On a robot's arm drive, a short motor post and a longer pinion shaft meet end to end outside an upright. This part makes them turn together.

1. Both are 3.175 mm square steel with 0.5 mm corner radii, on one axis.
2. Measured outward from the upright's face, the shaft ends at 6.8 mm and the post begins at 6.9 mm. Each can draw back 0.2 mm from there.
3. The motor's nose begins at 13.4 mm, with a 7.4 mm hole round the output shaft that holds the post. The output shaft's end is at 13.5 mm and can draw back 0.1 mm or come forward 0.2 mm. A motor foot leaves a radius of 8.4 mm free round the axis.
4. Torque reaches 0.70 N m, in both directions.
5. Pupils push the shaft in by hand and must be able to pull it out again without reaching into the gap.
6. 20,000 a year, indoors.

There is no access for a screw, so the part is a plain sleeve that the upright and the end of the motor's output shaft keep in place. The nose does not stop it, since its hole is wider than the sleeve. It is 12.7 mm long in a gap of 13.3 to 13.6 mm. Wherever it floats, it covers at least 5.6 mm of the post and as much of the shaft.

The bore is 3.3 mm square, which leaves 0.125 mm for a hand fit. Its corners are rounded 0.5 mm like the shaft's. Outside it is round, 7.2 mm across, and that leaves 1.47 mm of wall at the corners, or 0.97 mm where the lead-ins open. The play lets the shaft turn until its rounded edges meet the bore's flats, 1.02 mm from their middle. At 0.70 N m the four edges press with about 700 / (4 × 1.02) = 172 N each, spread over at least 5.1 mm of length. That is a load for steel and not for a moulded sleeve.

A square through bore is awkward to machine but easy to press from iron powder round a square core rod. But for the lead-ins, which the punches press, the section is the same from end to end, so the die is simple and the part comes out finished.

The bore has a lead-in of 0.5 mm at 45° at both ends, so that the shaft goes in readily by hand. With the shaft out, the sleeve hangs on the post, and the play of both lets its free end drop about 0.5 mm. Without a lead-in, the shaft would meet the sleeve's end face. With it, the mouth takes in a shaft that is up to 0.56 mm off. That leaves at least 5.1 mm of grip on each bar.

The part in OpenSCAD (millimetres):

```openscad
// Shaft coupler.

$fn = 96;

SHAFT_R = 0.5;
SQUARE_BORE = 3.3;
COUPLER_D = 7.2;
COUPLER_L = 12.7;
LEAD_IN = 0.5;  // at 45 degrees; the loose sleeve's free end hangs about as low
eps = 0.01;

// A square bore with rounded corners from z0 to z1; r0 and r1 are its corner radii there.
module bore(z0, z1, r0 = SHAFT_R, r1 = SHAFT_R) {
    c = SQUARE_BORE / 2 - SHAFT_R;
    hull()
        for (x = [-c, c], y = [-c, c])
            translate([x, y, z0])
                cylinder(h = z1 - z0, r1 = r0, r2 = r1);
}

module lead_in() {
    bore(-eps, LEAD_IN, SHAFT_R + LEAD_IN + eps, SHAFT_R);
}

difference() {
    cylinder(h = COUPLER_L, d = COUPLER_D);
    bore(-eps, COUPLER_L + eps);
    lead_in();
    translate([0, 0, COUPLER_L])
        mirror([0, 0, 1])
            lead_in();
}
```
